Wanted: the part that closes the magnetic circuit behind the twenty magnets of an outer-rotor motor, and holds them against spin at 3,870 rpm. We need 20,000 a year.

Measure from the hub's shoulder toward the rear. The hub has a 38.56 mm spigot from 0 to 2.1 mm, onto which this part is bonded. The magnets follow from 2.1 to 11.6 mm. They are arcs with an outer radius of 19.28 mm, 4.7 mm wide and of alternating polarity, and they are bonded to this part too. Around it all is a fixed housing bore of 42 mm, with a floor at 12.2 mm. The rotor may tilt slightly, so keep at least 0.5 mm of running room everywhere. The air is dry, but the part may wait in stock for weeks.

Flux has to pass from each magnet to its neighbours, so the part is a plain tube of low-carbon steel. S235 pipe is close to size already; it is turned, bored and parted in one chucking, then phosphated against rust.

The bore is 38.6 mm, which leaves 0.02 mm for glue on the spigot and behind the magnets. The length is 11.6 mm: it ends level with the magnets and 0.6 mm above the floor.

The wall is the compromise. Half of each magnet's flux, from about 2.3 mm of its width, must go through it each way. At 1 mm the steel runs saturated and some flux leaks out. At 40.6 mm outside the running room is 0.7 mm, and I keep the 0.2 mm above the limit for run-out and tilt.

A 0.3 mm chamfer in the front of the bore leads it onto the spigot.

CAD program (CadQuery, mm):

```python
"""Back iron. The front is up: the hub's shoulder lies at z = 25.6, and the brief's distances run down from there."""

import cadquery as cq

LEAD_IN = 0.3               # chamfers of seats and spigots
ROTOR_D, IRON_BORE, IRON_Z, IRON_TOP = 40.6, 38.6, 14, 25.6

iron = (
    cq.Workplane("XZ")
    .polyline([
        (IRON_BORE / 2, IRON_Z),
        (ROTOR_D / 2, IRON_Z),
        (ROTOR_D / 2, IRON_TOP),
        (IRON_BORE / 2 + LEAD_IN, IRON_TOP),
        (IRON_BORE / 2, IRON_TOP - LEAD_IN),
    ])
    .close()
    .revolve(360, (0, 0, 0), (0, 1, 0))
)

result = iron
```
